A mist chamber needs a flat top that carries its fittings; 100 are made a year. From the axis of the mist pipe, the chamber's flange covers x ±128 and y -121 to 65, with M4 screws at x -119, 0 and 119, y -113 and 57, and a foam gasket between. Six atomisers below throw fountains up at (-78, 16), (-78, -28), (-78, -72), (-34, -28), (-34, -72) and (10, -72). They need a free way into a polypropylene dome that covers x -105 to 51, y -101 to 51. A polypropylene pipe stand, 65 mm across, presses on the axis with up to 50 N, and a polypropylene baffle hangs below at x 30 to 33. A 60 mm fan, 25 mm thick, blows down at (83, -22), held by 2.9 × 32 mm thread-forming screws on a 50 mm square. A valve spout of 10 mm enters at (78, -74), and two M10 floats hang at (89, 22) and (63, 22). All is wet with disinfectant.

Dome, stand and baffle are polypropylene, which hardly takes glue but welds well with hot air. So the lid is polypropylene too, laser-cut from 6 mm sheet. That thickness gives the fan's screws their grip: 32 mm less the 25 mm fan reaches right through.

One large opening serves all six fountains, because single holes would catch their spray. Its right edge stops at x 28, just short of the baffle, so fan, valve and floats lie over closed sheet on the calm side. One corner is cut off diagonally, 33 mm from the pipe's axis. The stand, 32.5 mm in radius, therefore has lid under it all round.

The fan has a 54 mm hole and four 2.3 mm pilots, which are drilled for an even thread. The spout gets 13 mm and the floats 10.5 mm. The outline follows the flange, so the gasket is pressed over its full width.

The part in CadQuery (millimetres):

```python
"""Chamber lid. Open over the atomisers only."""

import cadquery as cq

SMALL_PILOT = 2.3
TUB_W = 220
TUB_L = 150
TUB_Y = -28
TUB_RIM = 18
LID_T = 6
TUB_POSTS = [(x, TUB_Y + end * (TUB_L / 2 + 10)) for x in (-119, 0, 119) for end in (-1, 1)]
BAFFLE_X = 30
FAN_AT = (83, -22)
VALVE_AT = (78, -74)
LEVEL_AT = (89, 22)
FLOOD_AT = (63, 22)

opening = (
    cq.Workplane("XY")
    .polyline([(-96, 36), (-96, -92), (BAFFLE_X - 2, -92), (BAFFLE_X - 2, -45), (-2, -45), (-45, -2), (-45, 36)])
    .close()
    .extrude(LID_T)
    .edges("|Z and (not (<X or <Y))")
    .fillet(8)
    .edges("|Z and (<X or <Y)")
    .fillet(14)
)

lid = (
    cq.Workplane("XY")
    .box(TUB_W + 2 * TUB_RIM, TUB_L + 2 * TUB_RIM, LID_T, centered=(True, True, False))
    .translate((0, TUB_Y, 0))
    .edges("|Z")
    .fillet(4)
    .cut(opening)
)

result = (
    lid.faces(">Z")
    .workplane(origin=(0, 0, 0))
    .pushPoints([FAN_AT])
    .hole(54)
    .pushPoints([VALVE_AT])
    .hole(13)
    .pushPoints([LEVEL_AT, FLOOD_AT])
    .hole(10.5)
    .pushPoints(TUB_POSTS)
    .hole(5)
    .center(*FAN_AT)
    .rarray(50, 50, 2, 2)
    .hole(SMALL_PILOT)
)
```
